Between a robot's tool flange and its pneumatic gripper we need a piece that also takes air from a stationary ring. Z 0 is the flange face.

- Flange: Ø50 rim, four M6 on PCD 40 at 45°, a 6 mm pin at 0° on the same circle.
- Gripper: foot at Z 36, Ø84, with a Ø58 × 3 mm spigot; four M5 × 16 screws through the 8 mm thick foot on PCD 74 from 0°, a 4 mm pin at 45°. Its two air ports open in the spigot's end on PCD 44, at 90° and 270°.
- Air ring: Ø60.2 bore, ending at Z 27. Seals at Z 8.75, 16.75 and 24.75 enclose air chambers at Z 12.5 and 21. Its hose fittings stand at 270°; beside them, at X 8, it bears a zero tick that needs its fellow on our piece.

It turns at up to 500°/s with 6 bar in either line. The gripper's foot can apply 25 N m of bending. Make 300 a year, for oily air.

Low mass matters at the end of an arm, but the seals need a hard running surface. Turned 6061-T6, hard anodised, gives both.

A Ø60 journal runs inside the air ring, with a 3 mm cone to lead the seals on. The Ø84 shoulder starts at Z 27.5 and leaves the ring 0.5 mm of end play. The journal and the Ø50 flange seat are turned in one chucking, so the seals run true. Rubbing speed is 8.73 rad/s × 30 mm = 0.26 m/s.

At each chamber a 2.5 mm radial hole meets a 3 mm riser to one gripper port. O-ring seats there leave a 1.6 mm gland for 2 mm cord. Seals pass over the radial mouths as the air ring goes on, and sharp edges would cut them. Each mouth therefore has a 0.5 mm chamfer, cut and smoothed before anodising.

The M6 heads sink into wells above a 10 mm floor. The shoulder is 8.5 mm thick, enough for 8 mm of M5 thread. The threads run right through it, so an M5 × 20 would jam the air ring.

The model, in CadQuery:

```python
"""Tool adaptor."""

import math
import cadquery as cq

LEAD_IN = 0.5
SEAL_CONE_ANGLE = 20
DRILL_POINT = 140
CLEARANCE = {3: 3.4, 4: 4.5, 5: 5.5, 6: 6.6, 8: 9, 10: 11, 16: 18}
COUNTERBORE = {4: 8, 5: 10, 6: 11, 8: 15, 10: 18}
DOWEL_LENGTH = {4: 10, 6: 14, 8: 20}
DOWEL_SPARE = 0.5  # the hole that a pin enters is so much deeper than it needs


def polar(r, degrees, x=0, y=0):
    return x + r * math.cos(math.radians(degrees)), y + r * math.sin(math.radians(degrees))


def ring(pcd, count, start=0, x=0, y=0):
    return [polar(pcd / 2, start + 360 * k / count, x, y) for k in range(count)]


O_RING_CORD = 2
O_RING_GLAND = 1.6
SMALL_DOWEL = 4
TOOL_RIM = 50
TOOL_PCD = 40
TOOL_DOWEL = 6
TOOL_HOLES, TOOL_DOWEL_PLACE = ring(TOOL_PCD, 4, 45), ring(TOOL_PCD, 1)
ADAPTOR_D, ADAPTOR_LENGTH, ADAPTOR_FLOOR, ADAPTOR_PILOT, ADAPTOR_BORE = 84, 36, 10, 3, 26
GRIPPER_HOLES, GRIPPER_DOWEL, GRIPPER_SPIGOT, GRIPPER_SPIGOT_HEIGHT, SPIGOT_SPARE = ring(74, 4), ring(74, 1, 45), 58, 3, 0.2
JOURNAL_D = 60
JOURNAL_CONE = 3
UNION_TOP = 27
UNION_END_PLAY = 0.5
AIR_GROOVE_Z = (12.5, 21)
AIR_WAY = 2.5
AIR_RISER = 3
FITTING_D = 8
GRIPPER_PORTS, PORT_RING = ring(44, 2, 90), 4  # in the end of its spigot; the bore of their O-rings
PORT_RING_FLOOR = ADAPTOR_LENGTH - GRIPPER_SPIGOT_HEIGHT - O_RING_GLAND
ADAPTOR_SHOULDER, ADAPTOR_RECESS = UNION_TOP + UNION_END_PLAY, ADAPTOR_LENGTH - GRIPPER_SPIGOT_HEIGHT - SPIGOT_SPARE
J6_MARK_DEPTH = 1.5
AIR_WAY_DEPTH = JOURNAL_D / 2 - math.hypot(*GRIPPER_PORTS[0])


def turned(profile, origin=(0, 0, 0), plane="XZ"):
    """A body of revolution about the plane's local Y through the corners (r, height)."""
    return cq.Workplane(plane, origin=origin).polyline(profile).close().revolve(360, (0, 0), (0, 1))


def point(d):
    """Length of a drill's point."""
    return d / 2 / math.tan(math.radians(DRILL_POINT / 2))


def dowel_hole(origin, d, depth, way):
    """A reamed hole from a face that looks toward +Z (way 1) or -Z (way -1)."""
    drill, drilled_depth = d - 0.2, depth + 1.5
    profile = [(0, -drilled_depth - point(drill)), (drill / 2, -drilled_depth), (drill / 2, -depth),
               (d / 2, -depth), (d / 2, 0.5), (0, 0.5)]
    return turned([(r, way * z) for r, z in profile], origin)


def above(z):
    """A face that looks toward +Z."""
    return cq.Workplane("XY", origin=(0, 0, z))


# Turned body, with the lead-in for a shaft seal at the lower end
journal_r, flange_r = JOURNAL_D / 2, ADAPTOR_D / 2
rim_r, bore_r, spigot_r = TOOL_RIM / 2, ADAPTOR_BORE / 2, GRIPPER_SPIGOT / 2
body = turned([
    (journal_r - JOURNAL_CONE * math.tan(math.radians(SEAL_CONE_ANGLE)), -ADAPTOR_PILOT),
    (journal_r, -ADAPTOR_PILOT + JOURNAL_CONE),
    (journal_r, ADAPTOR_SHOULDER),
    (flange_r - LEAD_IN, ADAPTOR_SHOULDER),
    (flange_r, ADAPTOR_SHOULDER + LEAD_IN),
    (flange_r, ADAPTOR_LENGTH - LEAD_IN),
    (flange_r - LEAD_IN, ADAPTOR_LENGTH),
    (spigot_r + LEAD_IN, ADAPTOR_LENGTH),
    (spigot_r, ADAPTOR_LENGTH - LEAD_IN),
    (spigot_r, ADAPTOR_RECESS),
    (bore_r + LEAD_IN, ADAPTOR_RECESS),
    (bore_r, ADAPTOR_RECESS - LEAD_IN),
    (bore_r, LEAD_IN),
    (bore_r + LEAD_IN, 0),
    (rim_r, 0),
    (rim_r, -ADAPTOR_PILOT + LEAD_IN),
    (rim_r + LEAD_IN, -ADAPTOR_PILOT),
])

# Gripper screws (M5) and dowel
body = body.copyWorkplane(above(ADAPTOR_LENGTH)).pushPoints(GRIPPER_HOLES).hole(5, 11)
body = body.cut(dowel_hole((*GRIPPER_DOWEL[0], ADAPTOR_LENGTH), SMALL_DOWEL, DOWEL_LENGTH[SMALL_DOWEL] / 2, 1))

# Flange screws in their wells, and O-ring seats
body = (
    body.copyWorkplane(above(ADAPTOR_RECESS))
    .pushPoints(TOOL_HOLES)
    .cboreHole(CLEARANCE[6], COUNTERBORE[6], ADAPTOR_RECESS - ADAPTOR_FLOOR)
)
body = (
    body.copyWorkplane(above(ADAPTOR_RECESS))
    .pushPoints(GRIPPER_PORTS)
    .hole(PORT_RING + 2 * O_RING_CORD, ADAPTOR_RECESS - PORT_RING_FLOOR)
)

# Flange dowel
body = body.cut(dowel_hole((*TOOL_DOWEL_PLACE[0], 0), TOOL_DOWEL, DOWEL_LENGTH[TOOL_DOWEL] / 2 + DOWEL_SPARE, -1))

# Air ways from the grooves to the gripper
for port, z, side in zip(GRIPPER_PORTS, AIR_GROOVE_Z, (1, -1)):
    depth = PORT_RING_FLOOR - z + AIR_WAY
    riser = turned([(0, -depth - point(AIR_RISER)), (AIR_RISER / 2, -depth), (AIR_RISER / 2, 0.5), (0, 0.5)],
                   (*port, PORT_RING_FLOOR))
    # a seal passes over the mouth, which is chamfered
    profile = [(0, -AIR_WAY_DEPTH - point(AIR_WAY)), (AIR_WAY / 2, -AIR_WAY_DEPTH), (AIR_WAY / 2, -LEAD_IN),
               (AIR_WAY / 2 + LEAD_IN + 0.5, 0.5), (0, 0.5)]
    air_way = turned([(r, side * y) for r, y in profile], (0, side * journal_r, z), "XY")
    body = body.cut(riser).cut(air_way)

# J6 zero tick: a V-groove of 90 degrees, beside the fittings
tick_start, tick_end = ADAPTOR_SHOULDER - 3, ADAPTOR_SHOULDER + 6
v = [(0, J6_MARK_DEPTH), (J6_MARK_DEPTH + 0.5, -0.5), (-J6_MARK_DEPTH - 0.5, -0.5)]
groove = (
    cq.Workplane("XY", origin=(FITTING_D, -ADAPTOR_D / 2, tick_start))
    .polyline(v)
    .close()
    .extrude(tick_end - tick_start)
)
groove_end = turned([*v[:2], (0, -0.5)], (FITTING_D, -ADAPTOR_D / 2, tick_end), "XY")
body = body.cut(groove).cut(groove_end)

result = body
```
